Inside a robot joint, a frameless motor's stator must be held true to its shaft and its heat led to the housing. From the face that meets the bearing plate, the 110 mm stator's core lies at 11.3 to 38.3 mm, with 106 mm windings 7 mm beyond it. The shaft's 47 × 7 mm rear bearing starts at 38.8 mm and needs a light axial spring. A 98 mm brake, centred by a 49 mm bore, sits at 52.3 mm on three M4 on 87 mm. The plate has a 110 mm pilot, 3 mm high. The housing's bore is 142 mm; its ledge, with a 120 mm opening, is at 5 mm. Twelve M5 on 131 mm clamp everything to the ledge and pass on 433 N·m. On the same circle two countersunk M3 hold motor, plate and gear together until then, and a 3 mm dowel runs from the gear through plate and flange into the ledge. A heat conductor takes two M3 beside the brake. Make 1600 a year.

Stator, rear bearing and brake must share one axis, so one turned piece locates all three. 6061 carries the heat well and cuts fast.

A 141.8 mm flange, 5 mm thick, is clamped between plate and ledge. Each M5 has 433 / (12 × 0.0655) = 551 N to hold by friction. Behind it a 116 mm cup passes the ledge's opening with 2 mm all round. The stator is bonded into a 110.05 mm bore against a 1 mm shoulder, and the same bore slips over the plate's pilot.

The bearing's bore is 47.02 mm, so its outer ring can slide under a wave spring. A ring-shaped pocket round this hub makes room for the windings, which keeps the carrier short. The 6 mm floor takes the brake's and the conductor's threads, and a 49 mm collar centres the brake. A 12 mm slot lets the motor's leads out.

The part in CadQuery (millimetres):

```python
"""Large motor carrier. The face that meets the bearing plate lies at z = 66, and z runs on toward the brake."""

import cadquery as cq

PILOT_PLAY = 0.04  # comes off the spigot
BOND_PLAY = 0.05  # retaining compound
SEAT_PLAY = 0.12  # in a milled rim
PIN_CLEAR = 0.1
LEAD_IN = 0.5
CLEAR = {3: 3.4, 5: 5.5}
SUNK_HEAD = 2.24  # ISO 10642, times the thread

BEARING_W = 7
SHAFT_SEAL_W = 4
GEAR_STEP = 2
STACK_DOWEL = (3, 16)
STACK_SUNK = 0.2  # the heads lie so far under the face that meets the ledge
SPRING_ROOM = 0.8
CLIP_PLAY, CLIP_RIM = 0.1, 1.2
PILOT_LENGTH = 2.5
MOTOR_LEAD_ANGLE = -20
BRIDGE_ANGLE = 220
BRIDGE_SCREW = (3, 35)
BRIDGE_HOLE = (52.2, 5)

gear_d = 142
gear_end = 64
gear_pcd = 131
gear_screw = (5, 65)
gear_count = 12
plate_t = 4
flange_t = 5
stack_screw = (3, 16)  # two hold motor, plate and gear together outside the housing
bearing_d = 47
bore_clip = (48.2, 1.5, 2.3)  # BR snap ring: groove, thickness, width
nest = 3  # the rotor reaches so far over the front bearing's hub
stator = (110, 70, 27, 7)  # outside, bore, stack, end winding
carrier_wall = 3
carrier_floor = 6
lead_slot_w = 12
brake_pcd = 87
brake_screw = (4, 16)

carrier_z = gear_end - GEAR_STEP + plate_t
ledge_z = carrier_z + flange_t
plate_z = gear_end + 1
front_bearing_z = plate_z + SHAFT_SEAL_W + 1
bore_clip_z = front_bearing_z + BEARING_W
plate_end = bore_clip_z + bore_clip[1] + CLIP_PLAY + CLIP_RIM
stack_z = plate_end + 0.5 - nest
stack_end = stack_z + stator[2]
rear_bearing_z = stack_end + 0.5
clip_z = rear_bearing_z + BEARING_W
floor_z = stack_end + stator[3] + 1
brake_z = floor_z + carrier_floor
brake_pilot = bearing_d + 2

# Inner and outer diameter and start of the ring-shaped pocket for the rear end winding.
hub, pocket, hub_z = bearing_d + 4, stator[0] - 2, rear_bearing_z + 0.5

outside, body, bore = gear_d - 2 * SEAT_PLAY, stator[0] + 2 * carrier_wall, stator[0] + BOND_PLAY
lip, lip_z = bearing_d - 4, clip_z + SPRING_ROOM
floating = bearing_d + 0.02  # the wave washer slides this ring
pilot, top = brake_pilot - PILOT_PLAY, brake_z + PILOT_LENGTH  # centres the brake, and with it the encoders' reader

# Half a section; points are (diameter, z).
section = [
    (bore, carrier_z + LEAD_IN),
    (bore + 2 * LEAD_IN, carrier_z),
    (outside - 0.6, carrier_z),
    (outside, carrier_z + 0.3),
    (outside, ledge_z - LEAD_IN),
    (outside - 2 * LEAD_IN, ledge_z),
    (body, ledge_z),
    (body, brake_z - 1),
    (body - 2, brake_z),
    (pilot, brake_z),
    (pilot, top - 0.3),
    (pilot - 0.6, top),
    (lip, top),
    (lip, lip_z),
    (floating, lip_z),
    (floating, hub_z + 0.3),
    (floating + 0.6, hub_z),
    (hub, hub_z),
    (hub, floor_z),
    (pocket, floor_z),
    (pocket, stack_end),
    (bore, stack_end),
]
carrier = (
    cq.Workplane("XZ")
    .polyline([(d / 2, z) for d, z in section])
    .close()
    .revolve(360, (0, 0, 0), (0, 1, 0))
)

# Holes in the flange
flange = cq.Workplane("XY", origin=(0, 0, ledge_z))
carrier = (
    carrier.copyWorkplane(flange)
    .polarArray(gear_pcd / 2, 180 / gear_count, 360, gear_count)
    .hole(CLEAR[gear_screw[0]])
)
carrier = (
    carrier.copyWorkplane(flange)
    .pushPoints([(0, gear_pcd / 2), (0, -gear_pcd / 2)])
    .cskHole(CLEAR[stack_screw[0]], SUNK_HEAD * stack_screw[0] + 2 * STACK_SUNK, 90)
)
carrier = (
    carrier.copyWorkplane(flange)
    .pushPoints([(-gear_pcd / 2, 0)])
    .hole(STACK_DOWEL[0] + PIN_CLEAR)
)

# Holes in the floor, for the brake and the bridge
floor = cq.Workplane("XY", origin=(0, 0, brake_z))
carrier = (
    carrier.copyWorkplane(floor)
    .polarArray(brake_pcd / 2, 0, 360, 3)
    .hole(brake_screw[0], carrier_floor)
)
carrier = (
    carrier.copyWorkplane(floor.transformed(rotate=(0, 0, BRIDGE_ANGLE)))
    .pushPoints([(BRIDGE_HOLE[0], side * BRIDGE_HOLE[1]) for side in (-1, 1)])
    .hole(BRIDGE_SCREW[0], carrier_floor)
)

# The slot in which the motor's leads leave their carrier
lead_slot = (
    cq.Workplane("XY", origin=(0, 0, stack_end - 0.5))
    .transformed(rotate=(0, 0, MOTOR_LEAD_ANGLE))
    .center(stator[0] / 2 + lead_slot_w / 2, 0)
    .slot2D(2 * lead_slot_w, lead_slot_w)
    .extrude(brake_z - stack_end + 1)
)

result = carrier.cut(lead_slot)
```
